The trolley of a wet and dry vacuum cleaner carries a steel tank of water over rough, wet floors. Datum: the floor under the tank's axis; x across, y rearward, z up, in mm.
- Tank: foot 398 across, standing at z 96. It tips backward about a 16 mm tube.
- That tube's two upright legs stand at x ±153, y 214, from z 96.
- Castors: M10 × 35 stems at x ±145, y −208, seats at z 80.
- Rear axle: 12 mm, at y 228, z 75. The 150 mm wheels start at x ±197.
- Push handle: two 22 mm legs at x ±245, rising rearward at 34° through y 32, z 118. Their ends lie 48 mm down the leg from that point, at y −8, z 91.
- Loads: 800 N in all, up to 400 N per castor; 200 N forward on the handle at z 832.
- Stow four tools with 40 mm ends.
- Width at most 600.
- 20,000 a year.

One moulding can locate tank, wheels, handle and tools together, and 20,000 a year pays for its tool. I choose PP, which stands water and knocks, with 3.5 mm walls.

The tank stands in a well 34 mm deep with 4 mm of play round its foot. Behind, the well is open down to its floor so that the tank can tip. Its middle is open too, since only the foot needs support.

Each castor stem passes a boss tied in by six rib arms. Its nut lies on the floor of a tool socket, reached from above. The four sockets are 46 to 48 mm wide.

The axle lies in saddles open downward, so it goes in from below and needs only clamps.

The handle's legs lie on slanted flanks and pass through sleeves. At 200 N each upper mouth takes about 430 N, or 430/(22 × 3.5) = 5.6 MPa. Posts 46 mm high hold the tipping tube's legs.

The part in CadQuery (millimetres):

```python
"""Base."""

import math

import cadquery as cq

pilot = 3.3
boss_r = 4.4
clear_d = 4.8
base_wall, skirt_z, well_z, deck_z = 3.5, 68, 96, 130
well_r, bay_x, window_r, wing_x = 203, 193, 150, 263
castor_x = 145
castor_y = -208
castor_h = 80
tool_sockets, socket_r = [(castor_x, castor_y), (188, -158)], 24
axle_y = 228
axle_d = 12
wheel_r = 75
hub_x = 197.2
clamp_x, clamp_z, clamp_pitch, cradle_x = 184, wheel_r - 7, 30, 11
tail_y = axle_y + wheel_r + 9
tube_d = 22
handle_x = 245
leg_angle = 34
leg_end = -48
leg_screws = (45, 90)
lower_mouth, upper_mouth, upper_y, sleeve_h = -8, 164, 125, 16
LEG = cq.Plane((0, 32, 118), (-1, 0, 0), (0, math.cos(math.radians(leg_angle)), math.sin(math.radians(leg_angle))))
support_d = 16
support_x = 153
support_y = axle_y - 14
post_h, post_r, post_screw_z = 46, 12, 120


def turned(*points):
    """A body of revolution about Z through (r, z) points."""
    return cq.Workplane("XZ").polyline(points).close().revolve(360, (0, 0, 0), (0, 1, 0))


def cone(r0, z0, r1, z1):
    return turned((0, z0), (r0, z0), (r1, z1), (0, z1))


def tapered(outline, z0, z1, angle, inset=0):
    """An outline at z0, drawn in by inset and extruded to z1; it narrows toward z1 by the draft angle."""
    if inset:
        outline = outline.offset2D(-inset)[0]
    solid = cq.Solid.extrudeLinear(outline, [], cq.Vector(0, 0, z1 - z0), angle)
    return cq.Workplane(obj=solid).translate((0, 0, z0))


def prism(plane, outline, start, end, inset=0):
    """An outline on a plane, drawn in by inset and extruded from start to end along the normal."""
    return cq.Workplane(obj=tapered(outline, start, end, 0, inset).val().moved(plane.location))


def half_space(origin, normal):
    """A large block on the side of a plane that its normal points to."""
    return cq.Workplane(cq.Plane(origin, (1, 0, 0), normal)).rect(2000, 2000).extrude(1000)


def outline(*points, radii=()):
    """A polygon; radii round its first corners."""
    wire = cq.Wire.makePolygon([cq.Vector(x, y, 0) for x, y in points], close=True)
    for (x, y), radius in zip(points, radii):
        corner = min(wire.Vertices(), key=lambda v: (v.Center() - cq.Vector(x, y, 0)).Length)
        wire = wire.fillet2D(radius, [corner])
    return wire


def slab(width, height, radius):
    x, y = width / 2, height / 2
    return outline((-x, -y), (x, -y), (x, y), (-x, y), radii=(radius,) * 4)


def rib(a, b, z0, z1, root=2.4):
    """A drafted rib from a to b, with its root at z0 and its edge below it at z1."""
    a, b = cq.Vector(*a), cq.Vector(*b)
    plane = cq.Plane((a + b) * 0.5 + cq.Vector(0, 0, z0), b - a, (0, 0, -1))
    return cq.Workplane(plane).rect((b - a).Length, root).extrude(z0 - z1, taper=0.6)


def boss(z0, z1, r=boss_r, hole=pilot):
    """A screw boss with its root at z0 and its mouth at z1."""
    lean = abs(z1 - z0) * 0.01
    return turned((hole / 2 - lean, z0), (r + lean, z0), (r, z1), (hole / 2, z1))


def base_body(t=0):
    """The base as a solid, less t all round."""
    low = skirt_z - t
    plan = (
        cq.Workplane("XY")
        .moveTo(-232, -250)
        .threePointArc((0, -268), (232, -250))
        .lineTo(240, 340)
        .lineTo(-240, 340)
        .close()
        .val()
    )
    plan = plan.fillet2D(66, [v for v in plan.Vertices() if v.Center().y < 0])
    wings = tapered(outline(*[(x * wing_x, y) for x, y in ((-1, -120), (1, -120), (1, 340), (-1, 340))]), low, 260, 1, t)

    sleeve = (wing_x - 2, sleeve_h), (230, sleeve_h), (227, -30), (wing_x + 4, -30)
    upper, lower = upper_mouth - t, lower_mouth - t
    sleeves = (
        prism(LEG, outline(*sleeve, radii=(12, 12)), upper - 100, upper, t)
        .intersect(half_space((0, upper_y + t, 180), (0, 1, -0.05)))
        .union(prism(LEG, outline(*sleeve, radii=(5, 5)), lower - 160, lower, t))
        .mirror("YZ", union=True)
        .intersect(wings)
    )

    profile = outline((tail_y - 8, 278), (25, deck_z), (-300, deck_z), (-300, 40), (tail_y, 40), radii=(110, 200))
    well = turned(
        (0, 50),
        (window_r + t - 1, 50),
        (window_r + t, well_z - t),
        (well_r + t, well_z - t),
        (well_r + 10 + t, deck_z - t / 7),
        (well_r + 14 + t, 240),
        (0, 240),
    )
    # the bay in which the tank tips widens upward by 2 degrees
    bay_h = 240 - well_z + t
    grow = t + bay_h * math.tan(math.radians(2))
    bay = (
        cq.Workplane(cq.Plane((0, (45 + 400) / 2, 240), (1, 0, 0), (0, 0, -1)))
        .rect(2 * (bay_x + grow), 400 - 45 + 2 * grow)
        .extrude(bay_h, taper=2)
    )
    body = (
        wings.intersect(half_space(LEG.toWorldCoords((0, -tube_d / 2 - t, 0)), LEG.yDir * -1))
        .union(tapered(plan, low, 240, 3, t))
        .intersect(prism(cq.Plane.named("YZ"), profile, -300, 300, t))
        .union(sleeves)
        .cut(well)
        .cut(bay)
    )
    for x, y in tool_sockets:
        for s in (-1, 1):
            body = body.cut(cone(socket_r - 1 + t, well_z - t, socket_r + t, deck_z + 1).translate((s * x, y, 0)))
    return body


def base_openings():
    """Tunnels for the handle's legs, open below, slots for their screws, and the wheel arches."""
    r, x = tube_d / 2 + 0.2, handle_x

    def reach(s):
        return LEG.toWorldCoords((0, -r, s)).y + 1

    tunnel = outline((x - r, r), (x + r, r), (x + r + 0.6, -40), (x - r - 0.6, -40), radii=(r - 0.2, r - 0.2))
    spans = (
        cq.Workplane("YZ")
        .polyline([(-10, 60), (reach(lower_mouth) + 3, 60), (reach(lower_mouth) - 1, 140), (-6, 140)])
        .close()
        .polyline([(upper_y - 4, 140), (reach(upper_mouth) + 3, 140), (reach(upper_mouth) - 2, 240), (upper_y + 1, 240)])
        .close()
        .extrude(300, both=True)
    )
    tunnels = prism(LEG, tunnel, leg_end - 4, leg_end - 4 + 260).intersect(spans)
    arches = cq.Workplane("YZ", origin=(wing_x - 8, tail_y - 102, 58)).circle(88).extrude(20)
    slots = [
        tapered(slab(4.7, 6, 2.2), -5, 5, 1).translate(LEG.toWorldCoords((-x, -(tube_d + base_wall) / 2, s)))
        for s in leg_screws
    ]
    return [s for part in (tunnels, arches, *slots) for s in (part, part.mirror("YZ"))]


post_screw_seats = [(x, support_y + post_r - 0.2, post_screw_z) for x in (-support_x, support_x)]
clamp_screws = [(x, axle_y + y / 2) for x in (-clamp_x, clamp_x) for y in (-clamp_pitch, clamp_pitch)]

under = well_z - base_wall
ribs = rib((0, -140), (0, -270), deck_z, skirt_z + 4, 3)
for s in (-1, 1):
    for x, y in ((wing_x, 60), (wing_x, -40), (wing_x, -115), (90, -270)):
        ribs = ribs.union(
            rib((s * x / 2, y / 2), (s * x, y), 170 if y > 0 else deck_z, skirt_z + 4, 3.6 if y > 0 else 3)
        )
    for x, y in ((40, 130), (100, 100), (support_x, 60), (clamp_x - cradle_x, 160), (clamp_x + cradle_x, 160)):
        ribs = ribs.union(rib((s * x, y), (s * x, tail_y), well_z, skirt_z + 4 if x < window_r else wheel_r + 0.5))
    # saddle for the axle
    ribs = ribs.union(
        rib((s * (clamp_x - cradle_x), axle_y), (s * (clamp_x + cradle_x), axle_y), well_z, wheel_r + 3, 4)
    )
    for i in range(3):  # they tie the castor's boss to socket, well and skirt
        ribs = ribs.union(
            rib((-68, 0), (68, 0), deck_z, castor_h, 3.6)
            .rotate((0, 0, 0), (0, 0, 1), 90 + s * 35 + i * 60)
            .translate((s * castor_x, castor_y, 0))
        )
axle_groove = (
    cq.Workplane("YZ", origin=(0, axle_y, wheel_r))
    .circle(axle_d / 2)
    .extrude(hub_x, both=True)
    .polyline([(-axle_d / 2, 0), (axle_d / 2, 0), (axle_d / 2 + 2, -20), (-axle_d / 2 - 2, -20)])
    .close()
    .extrude(hub_x, both=True)
)
ribs = ribs.intersect(base_body(base_wall / 2)).cut(axle_groove)

base = base_body().cut(base_body(base_wall))
for opening in base_openings():
    base = base.cut(opening)
base = base.union(ribs)
for x, y in clamp_screws:
    base = base.union(boss(under, clamp_z).translate((x, y, 0)))
for x in (-support_x, support_x):
    post = turned(
        (support_d / 2 + 0.05, well_z),
        (post_r, well_z),
        (post_r - 0.45, well_z + post_h),
        (support_d / 2 + 0.5, well_z + post_h),
    )
    base = base.union(post.translate((x, support_y, 0)))
for x in (-castor_x, castor_x):
    base = base.union(cone(9.7, under, 9.5, castor_h).translate((x, castor_y, 0)))
    base = base.cut(cone(5.3, castor_h, 5.1, well_z).translate((x, castor_y, 0)))
for seat in post_screw_seats:
    base = base.cut(cq.Workplane("XZ", origin=seat).circle(clear_d / 2).extrude(5, both=True))

result = base
```
